- Carries one finger of an electric gripper and slides 13 mm along X.
- Datum: X 0 at the gripping face, Y 0 at the gripper's centre plane, Z 0 at the roller axes.
- Guide: two rows of 3 mm crossed rollers at Y 3.0 and 8.7, between fixed rails with faces at Y 2.7 and 9.0. Each cage is 30.1 mm long and moves half as far as the jaw.
- Fixed below: a rib to Y 3.5, top at Z -4.5. Fixed above: centre rail top at Z 3.5, dust cover top at Z 5, cut away to clear the jaw's neck and heel by 0.5 mm over the whole travel.
- Finger: M4 at X 6.75, Y 0, between 3 mm pins at Y ±5.
- Rack underneath, middle at X -7: M1.6 screws 12.3 mm either side, at Y 5.85; up to 114 N along X.
- Finger loads: 150 N along Z, or 2.5, 2 and 3 N m about X, Y and Z.
- 4,000 a year; greased, dry room.

The raceways need bearing steel, and a joint between finger seat and slider would cost height and stiffness. So block, neck and slider are one piece of 100Cr6, milled soft, induction-hardened along the grooves, ground there and on the finger face, and nickel-plated with the grooves masked, since nickel would flake under the rollers.

Each cage shifts along the slider by half of the 13 mm travel: 30.1 + 6.5 = 36.6 mm, so the slider is 37 mm long. It is 5.1 mm wide, 0.6 mm from each rail, and 1.46 mm of web remains between the grooves.

The finger block is 13.5 x 16 x 6 mm and centred on Y 0, though its slider lies to one side. A neck 4.7 mm thick carries it, with a heel under the outer 4 mm reaching in to the centre plane. Neck and slider meet over 11 mm of length.

A tenon 0.5 mm high takes the rack's push, so its small screws only clamp. Threads in the slider's ends hold stops for the cages.

CAD program (build123d, mm):

```python
"""Jaw. Finger block, neck and slider in one piece."""

import functools
import math
from build123d import *

HEAD_H = 22
JAW_H = 6
SEAM_BREAK = 0.2
EDGE_BREAK = 0.3
STROKE, OPEN_GAP = 13, 27  # travel of one jaw; between the open jaws
PITCH = {1.6: 0.35, 2: 0.4, 3: 0.5, 4: 0.7}  # metric coarse threads
LEAD_IN = 0.2  # countersink at the mouth of threads and dowel holes
REAM_STOCK, REAM_RUN = 0.2, 0.6  # a reamed hole's pilot is so much smaller, and so much deeper
DRILL_POINT = 118
LOCATE_D, LOCATE_DEEP, LOCATE_SLOT = 3, 3.2, 3.5
RIB_W, RIB_TOP = 7, 12
RACE_Z = 16.5  # roller axes above the underside of the fixed guide head; HEAD_H, RIB_TOP and COVER_Z count from there too
COVER_Z = 20
ROLLER_D = 3
RACE_GAP = 0.6  # between a slider and a rail
VEE_DEEP = ROLLER_D / math.sqrt(2) - RACE_GAP / 2
RELIEF_W = 0.4  # run-out for the grinding wheel at the root of each groove
CENTRE_W, CENTRE_UNDER, CENTRE_TOP = 5.4, RACE_Z - RIB_TOP, COVER_Z - RACE_Z
JAW_L, JAW_W = 13.5, 16
FINGER_PIN_Y = 5  # locating hole and slot beside the M4 finger thread
HEEL_L, RUN_GAP = 4, 0.3
SLIDER_X0, SLIDER_X1, SLIDER_W = -26, 11, 5.1
RIB_GAP = 0.4  # between the head's rib and the slider or its tenon
SLIDER_UNDER, SLIDER_TOP = CENTRE_UNDER - RIB_GAP, CENTRE_TOP - RUN_GAP
SLIDER_IN = CENTRE_W / 2 + RACE_GAP
SLIDER_OUT = SLIDER_IN + SLIDER_W
SLIDER_Y = SLIDER_IN + SLIDER_W / 2
JAW_UNDER = HEAD_H - RACE_Z
HEEL_UNDER = CENTRE_TOP + RUN_GAP
HEEL_R = 1.5  # the cutter's corner between heel and neck
TENON_L = 4
TENON_H = 0.5
TENON_PLAY = 0.05
TENON_IN, DATUM_Y, DATUM_H = RIB_W / 2 + RIB_GAP, 7.9, 1.1  # the rack's lip lies in a rebate of the slider
RACK_ON_JAW = (STROKE - OPEN_GAP) / 2  # the rack's middle passes the pinion at half stroke
RACK_SCREW_X = 12.3
RACK_THREAD_DEEP = 2.3
STOP_Z = -1.9
STOP_THREAD_DEEP = 3
ON_TOP = (Align.CENTER, Align.CENTER, Align.MAX)
CUT = Mode.SUBTRACT
RACK_SCREWS = [(-RACK_SCREW_X, SLIDER_Y), (RACK_SCREW_X, SLIDER_Y)]


def turned(points):
    """A solid of revolution about z from a half section of (radius, z)."""
    with BuildPart() as solid:
        with BuildSketch(Plane.XZ):
            Polygon(*points, align=None)
        revolve(axis=Axis.Z)
    return solid.part


def point_length(d):
    return d / 2 / math.tan(math.radians(DRILL_POINT / 2))


def core_depth(d, deep):
    """How far the tap drill goes at its full size under a thread of this depth."""
    return deep + 1.75 * PITCH[d]


@functools.cache
def stepped_hole(d, deep, pilot, pilot_deep):
    return turned([(0, 0), (d / 2 + LEAD_IN, 0), (d / 2, -LEAD_IN), (d / 2, -deep), (pilot / 2, -deep), (pilot / 2, -pilot_deep),
                   (0, -pilot_deep - point_length(pilot))])


def tapped_hole(d, deep):
    return stepped_hole(d, deep, d - PITCH[d], core_depth(d, deep))


def reamed_hole(d, deep):
    return stepped_hole(d, deep, round(d - REAM_STOCK, 1), deep + REAM_RUN)


@functools.cache
def through_hole(d, deep, mouth=None):
    """Countersunk at 90 degrees to the diameter of its mouth."""
    mouth = mouth or d + 2 * LEAD_IN
    return turned([(0, 0), (mouth / 2, 0), (d / 2, (d - mouth) / 2), (d / 2, -deep), (0, -deep)])


def from_below(points, z=0):
    return [Location((x, y, z), (180, 0, 0)) for x, y in points]


def outline(corners):
    with BuildSketch() as sketch:
        Polygon(*[(x, y) for x, y, _ in corners], align=None)
        for r in sorted({r for _, _, r in corners if r}):
            fillet([v for v in sketch.vertices() if any(r == c[2] and math.dist((v.X, v.Y), c[:2]) < 1e-6 for c in corners)], r)
    return sketch.sketch


def raceway(face, way):
    """Section, in (y, z), of a 90 degree groove with its relief, in a face at y; way points into the metal."""
    root, land = face + way * VEE_DEEP, RELIEF_W / 2
    corners = [(face, -VEE_DEEP), (root - way * land, -land), (root, -land), (root, land), (root - way * land, land), (face, VEE_DEEP)]
    with BuildSketch() as sketch:
        Polygon(*corners[::way], align=None)
    return sketch.sketch


def neck_outline():
    """The neck and its heel, in plan."""
    heel, side, tip = JAW_L - HEEL_L, JAW_W / 2, JAW_L - EDGE_BREAK
    return [(EDGE_BREAK, side, 0), (0, side - EDGE_BREAK, 0), (0, SLIDER_IN, 0), (heel, SLIDER_IN, HEEL_R), (heel, 0, 0), (JAW_L, 0, 0),
            (JAW_L, side - EDGE_BREAK, 0), (tip, side, 0)]


def block_outline():
    """The finger block, in plan."""
    half = [(JAW_L - EDGE_BREAK, -JAW_W / 2, 0), (JAW_L, EDGE_BREAK - JAW_W / 2, 0), (JAW_L, JAW_W / 2 - EDGE_BREAK, 0), (JAW_L - EDGE_BREAK, JAW_W / 2, 0)]
    return half + [(JAW_L - x, -y, r) for x, y, r in half]


with BuildPart() as jaw:
    with BuildSketch(Plane.XY.offset(JAW_UNDER)):
        add(outline(block_outline()))
    extrude(amount=JAW_H)
    chamfer(jaw.edges().group_by(Axis.Z)[-1], SEAM_BREAK)
    with BuildSketch(Plane.XY.offset(HEEL_UNDER)):
        add(outline(neck_outline()))
    extrude(amount=JAW_UNDER - HEEL_UNDER)
    with BuildSketch(Plane.XY.offset(SLIDER_TOP)):
        add(outline(neck_outline()))
        with Locations((0, SLIDER_IN)):
            Rectangle(SLIDER_X1, SLIDER_W, align=(Align.MIN, Align.MIN), mode=Mode.INTERSECT)
    extrude(amount=HEEL_UNDER - SLIDER_TOP)
    with Locations((SLIDER_X0, SLIDER_IN, -SLIDER_UNDER)):
        Box(SLIDER_X1 - SLIDER_X0, SLIDER_W, SLIDER_UNDER + SLIDER_TOP, align=Align.MIN)
    with Locations((SLIDER_X0, DATUM_Y, -SLIDER_UNDER)):
        Box(SLIDER_X1 - SLIDER_X0, SLIDER_OUT - DATUM_Y, DATUM_H, align=Align.MIN, mode=CUT)
    with Locations((RACK_ON_JAW, (TENON_IN + DATUM_Y) / 2, -SLIDER_UNDER)):
        Box(TENON_L - TENON_PLAY, DATUM_Y - TENON_IN, TENON_H, align=ON_TOP)
    with BuildSketch(Plane.YZ.offset(SLIDER_X0)):
        add(raceway(SLIDER_IN, 1))
        add(raceway(SLIDER_OUT, -1))
    extrude(amount=SLIDER_X1 - SLIDER_X0, mode=CUT)
    with Locations(*from_below([(RACK_ON_JAW + x, y) for x, y in RACK_SCREWS], -SLIDER_UNDER)):
        add(tapped_hole(1.6, RACK_THREAD_DEEP), mode=CUT)
    with Locations(Location((SLIDER_X0, SLIDER_Y, STOP_Z), (0, -90, 0)), Location((SLIDER_X1, SLIDER_Y, STOP_Z), (0, 90, 0))):
        add(tapped_hole(1.6, STOP_THREAD_DEEP), mode=CUT)
    top = Plane((JAW_L / 2, 0, JAW_UNDER + JAW_H))
    with Locations(top):
        add(through_hole(4, JAW_H), mode=CUT)
        with Locations((0, -FINGER_PIN_Y)):
            add(reamed_hole(LOCATE_D, LOCATE_DEEP), mode=CUT)
    with BuildSketch(top), Locations((0, FINGER_PIN_Y)):
        SlotOverall(LOCATE_SLOT, LOCATE_D, rotation=90)
    extrude(amount=-LOCATE_DEEP, mode=CUT)

result = jaw.part
```
